In a small toy gearbox this gear turns the drive from a lying motor shaft to upright gear shafts, and steps the speed down by 3. Datum: its own axis at the floor boss it stands on; z up.

- It runs free on a fixed steel pin, 2 mm across.
- Driver: an acetal pinion, 8 teeth, module 0.6, shifted +0.4. Its axis is level at z -1 and crosses the gear's axis; its teeth lie 4.8 to 9.3 mm out.
- Driven: an acetal spur gear, 40 teeth, module 0.5, shifted -0.1, on a centre distance of 12.6 mm. Its teeth lie at z 3.9 to 5.8. This gear must drive it at 4 to 1.
- A rib in the lid, z 3.59, stands over the first mesh. The lid's boss is at z 6.3.
- The motor gives 0.8 mN m at 9,000 rpm and 3 mN m at stall. Greased.
- 100,000 a year.

The ratios ask for 24 face teeth below and a 10-tooth pinion above, in one piece. It is moulded in PA6, because both mates are acetal and unlike plastics wear less on each other.

The face teeth point down at the motor's pinion, from 7.2 to 8.6 mm out, well within that pinion's length. At stall the tooth force is 3 / 2.4 = 1.25 N. On a tooth 1.2 mm high, at least 1.35 mm thick at the root and 1.4 mm wide, that is under 4 MPa. The upper pinion's teeth carry more: 3 x 3 / 2.5 = 3.6 N. On a tooth 1.15 mm high, 0.71 mm thick at the root and loaded over 1.9 mm, that is about 26 MPa, still under the 40 MPa or so at which moist PA6 yields.

The driven gear reaches over the disc, so the disc's back must stay below z 3.9. It ends at 3.49. That also leaves 0.1 mm under the lid's rib, which stops the gear from climbing off the pinion.

The upper pinion runs to z 6.1, past the driven teeth and 0.2 mm short of the lid. It is shifted +0.3, so its teeth reach 1.2 modules past the pitch circle and stay in mesh despite the play of the bearings. The bore is 2.15 mm, with lead-ins.

The part in CadQuery (millimetres):

```python
"""Crown gear."""

import math
import cadquery as cq

RUNNING_D = 2.2
MODULE, CROWN_MODULE, BACKLASH = 0.5, 0.6, 0.1  # modules of the spur teeth above and of the face teeth below, and the spur mesh's backlash
PINION = 8
MOTOR_CROWN = 24
SMALL = 10
PINION_SHIFT = 0.4
SMALL_SHIFT = 0.3
SMALL_TEETH = (0.9, 1.4)
PINION_REACH = CROWN_MODULE * (PINION / 2 + PINION_SHIFT)  # from a pinion's axis to its crown gear's pitch plane
GEARBOX_Z = 19
GEARBOX_WALL = 1.4
MOTOR_Z = GEARBOX_Z + GEARBOX_WALL
GEAR_SEAT_Z = 21.4
GEAR_TOP_Z = 27.5
CROWN_TOOTH = ((1.35, 0.55), (1.8, 0.4), (2, 0.22))  # a crown tooth's root and tip width at its inner end, middle and outer end
CROWN_ROOT, CROWN_TIP, CROWN_FACE, CROWN_DISC_T = -0.65, 0.55, 1.4, 1.2


def polar(r, angle):
    return r * math.cos(math.radians(angle)), r * math.sin(math.radians(angle))


def toothed(teeth, shift, heights, z0, z1, module=MODULE):
    """Involute teeth at 20 degrees, the first along x."""
    addendum, dedendum = heights
    pressure = math.radians(20)
    pitch = module * teeth / 2
    base, tip, root = pitch * math.cos(pressure), pitch + module * (addendum + shift), pitch - module * (dedendum - shift)
    involute = lambda angle: math.tan(angle) - angle
    at_base = (module * (math.pi / 4 + shift * math.tan(pressure)) - BACKLASH / 4) / pitch + involute(pressure)
    half = lambda r: math.degrees(at_base - involute(math.acos(min(base / r, 1))))
    low, step = max(base, root), 360 / teeth
    outline = cq.Workplane("XY", origin=(0, 0, z0))
    for k in range(teeth):
        at = lambda r, way: polar(r, k * step + way * half(r))
        outline = outline.lineTo(*at(root, -1)) if k else outline.moveTo(*at(root, -1))
        outline = (
            outline.lineTo(*at(low, -1))
            .threePointArc(at((low + tip) / 2, -1), at(tip, -1))
            .lineTo(*at(tip, 1))
            .threePointArc(at((low + tip) / 2, 1), at(low, 1))
            .lineTo(*at(root, 1))
        )
    return outline.close().extrude(z1 - z0)


def crown_radius(teeth):
    """Of a crown gear's disc."""
    return CROWN_MODULE * teeth / 2 + CROWN_FACE + 0.15


def crown_wheel(teeth):
    """A disc with face teeth that point down; its pitch plane is z = 0."""
    sections = []
    for k, (root, tip) in enumerate(CROWN_TOOTH):
        x = (CROWN_MODULE * teeth + k * CROWN_FACE) / 2
        sections.append(cq.Wire.makePolygon(
            [cq.Vector(x, -root / 2, -CROWN_ROOT), cq.Vector(x, -tip / 2, -CROWN_TIP),
             cq.Vector(x, tip / 2, -CROWN_TIP), cq.Vector(x, root / 2, -CROWN_ROOT)],
            close=True,
        ))
    tooth = cq.Solid.makeLoft(sections, True)
    ring = cq.Workplane("XY").polarArray(0, 0, 360, teeth).eachpoint(lambda loc: tooth.moved(loc))
    disc = cq.Workplane("XY", origin=(0, 0, -CROWN_ROOT)).circle(crown_radius(teeth)).extrude(CROWN_DISC_T)
    return disc.union(ring)


BORE_LEAD_IN = 0.3


def bore(d, z0, z1):
    """A bore with a lead-in at both ends."""
    return (
        cq.Workplane("XZ")
        .polyline([(0, z0), (d / 2 + 0.25, z0), (d / 2, z0 + BORE_LEAD_IN), (d / 2, z1 - BORE_LEAD_IN), (d / 2 + 0.25, z1), (0, z1)])
        .close()
        .revolve(360, (0, 0), (0, 1))
    )


pitch_z, low = MOTOR_Z + PINION_REACH - GEAR_SEAT_Z, 0.05
hub = cq.Workplane("XY", origin=(0, 0, low)).circle(4.2 / 2).extrude(pitch_z + 1 - low)

result = (
    crown_wheel(MOTOR_CROWN)
    .translate((0, 0, pitch_z))
    .union(hub)
    .union(toothed(SMALL, SMALL_SHIFT, SMALL_TEETH, pitch_z + 1, GEAR_TOP_Z - GEAR_SEAT_Z))
    .cut(bore(RUNNING_D - 0.05, low, GEAR_TOP_Z - GEAR_SEAT_Z))
)
```
